Pressed on a small motor's knurled 1 mm shaft, this gear drives a 20-tooth wheel of module 0.3 and 20 degree pressure angle at 2.5 to 1, on an axis 4.2 mm away. The wheel is shifted inward by 0.55 modules and has a 6.32 mm tip diameter. From the motor's face, the shaft ends at 2.8 mm, a boss stands 0.7 mm high, and the wheel's teeth lie from 1.3 to 2.7 mm, floating by 0.1 mm each way. It turns at up to 16,500 rpm and carries 1.6 mN m at stall, in grease, and 30,000 are fitted a year.

The ratio fixes 8 teeth, few enough for a hob to undercut them. They are shifted out by 0.55 modules, which prevents that and matches the wheel on the same 4.2 mm centres. The tips are trimmed by 0.15 modules to 3.24 mm, so that each tooth keeps a land and doesn't end in a point.

The root is 1.98 mm across. With a 0.95 mm bore this leaves 0.5 mm of metal under the teeth, enough for a press fit and for the tooth force of 1.6 / 1.2 = 1.3 N. Brass C360 is soft enough for the shaft's knurl to cut its own grip in the bore.

The pinion is 1.8 mm long. It lies from 1 mm to the shaft's end at 2.8 mm, which covers the floating wheel and clears the boss by 0.3 mm. The blank is turned and drilled from rod, then hobbed.

CAD program (build123d, mm):

```python
"""Motor pinion. z = 0 is its end toward the motor, 1 mm from the motor's face; +Z points away from the motor."""

from functools import cache
from math import acos, cos, degrees, pi, radians, sin, tan
from build123d import *

module, pressure_angle, backlash = 0.3, 20, 0.015
pinion_teeth = 8
shift = 0.55
topping = 0.15
pinion_d = module * (pinion_teeth + 2 * (1 + shift - topping))
pinion_w = 1.8
pinion_bore = 0.95  # the shaft's knurl cuts into it


def polar(r, angle):
    return r * cos(radians(angle)), r * sin(radians(angle))


def turned(*profile):
    """A solid of revolution about Z through (diameter, z) points."""
    with BuildPart() as p:
        with BuildSketch(Plane.XZ):
            Polygon(*[(d / 2, z) for d, z in profile], align=None)
        revolve(axis=Axis.Z)
    return p.part


@cache
def gear_outline(teeth, shift, outside):
    """Involute spur teeth, the first one on +X."""
    alpha = radians(pressure_angle)
    pitch_r, tip = module * teeth / 2, outside / 2
    base, root = pitch_r * cos(alpha), pitch_r + module * (shift - 1.25)
    thick = module * (pi / 2 + 2 * shift * tan(alpha)) - backlash

    def half_angle(r):
        roll = acos(min(base / r, 1))
        return degrees(thick / 2 / pitch_r + tan(alpha) - alpha - tan(roll) + roll)

    foot = max(base, root)
    flank = [foot + (tip - foot) * f for f in (0, 0.15, 0.4, 0.7, 1)]
    with BuildSketch() as s:
        with BuildLine():
            for middle in (360 * k / teeth for k in range(teeth)):
                for side in (-1, 1):
                    points = [polar(r, middle + side * half_angle(r)) for r in flank]
                    ThreePointArc(*points[:3])
                    ThreePointArc(*points[2:])
                    if root < foot:
                        Line(polar(root, middle + side * half_angle(foot)), points[0])
                CenterArc((0, 0), tip, middle - half_angle(tip), 2 * half_angle(tip))
                CenterArc((0, 0), root, middle + half_angle(foot), 360 / teeth - 2 * half_angle(foot))
        make_face()
    return s.sketch


def gear_bore(d, long):
    """A through bore with a lead-in at z = 0."""
    return turned((0, 0), (d * 1.2, 0), (d, d * 0.1), (d, long), (0, long))


@cache
def make_motor_pinion():
    with BuildPart() as p:
        extrude(gear_outline(pinion_teeth, shift, pinion_d), amount=pinion_w)
        add(gear_bore(pinion_bore, pinion_w), mode=Mode.SUBTRACT)
    return p.part


result = make_motor_pinion()
```
